Children reach for the jet of a pool robot, and the propeller is close behind. Cover the outlet so that nothing wider than 8 mm gets in, while 22 m³ of water an hour gets out with little loss. The duct's bore is 84.9 mm at this point. In it, flush with the plane that the cover lies on, is a hub 9.4 mm across with a hole for a 4.2 mm screw, and five radial vanes 1.4 mm thick, evenly spaced. Chlorine and sun act on it, and it comes off for cleaning. 20,000 a year.

Long curved slots pass more water than round holes of the same width, so the cover is a set of rings on spokes. Five rings, 1.6 mm wide and 8 mm apart, leave slots of 6.4 mm, a fifth under the limit.

Ten spokes, also 1.6 mm, tie them together; every second one can lie over a vane, where it blocks nothing more. About 37 of the disc's 56 cm² stay open, so the water passes at 6.1 litres a second / 37 cm² = 1.6 m/s.

The disc is 84.2 mm across, which leaves 0.35 mm all round in the duct, and 3 mm thick, so the narrow bars are stiffest against a push from outside. An 11 mm centre with a 4.6 mm hole takes the one screw. Polypropylene stands chlorine and is cheap, though the sun asks for a UV-stabilised grade, and the flat grid comes from a simple two-plate mould without slides. Without draft, though, it would grip the fifty cores that form its slots as it shrinks. So all its upright sides lean by 1°, which thins the bars to 1.5 mm at the outer face and opens the slots there to 6.5 mm, still well under the limit.

The part in CadQuery (millimetres):

```python
"""Outlet screen."""

import math
import cadquery as cq

WALL = 3
CLEAR = 4.6
GUIDE_D = 84.6
VANES = 5
DRAFT = 1  # degrees


def make_outlet_screen():
    r = GUIDE_D / 2 - 0.2
    draw_in = WALL * math.tan(math.radians(DRAFT))

    # the rings and the centre, narrower at the outer face
    profile = cq.Workplane("XZ")
    for ring, wide in [*((r - 8 * k, 1.6) for k in range(5)), (5.5, 5.5 - CLEAR / 2)]:  # slots of 6.4, and 6.5 at the outer face, stop a child's finger
        profile = profile.polyline([
            (ring - wide, 0),
            (ring, 0),
            (ring - draw_in, WALL),
            (ring - wide + draw_in, WALL),
        ]).close()
    rings = profile.revolve(360, (0, 0, 0), (0, 1, 0))

    spokes = (
        cq.Workplane("XY")
        .polarArray(r / 2 + 1, 1e-3, 360, 2 * VANES)  # just off the rings' seams
        .rect(r - 4, 1.6)
        .extrude(WALL, taper=DRAFT)
    )
    return rings.union(spokes)


result = make_outlet_screen()
```
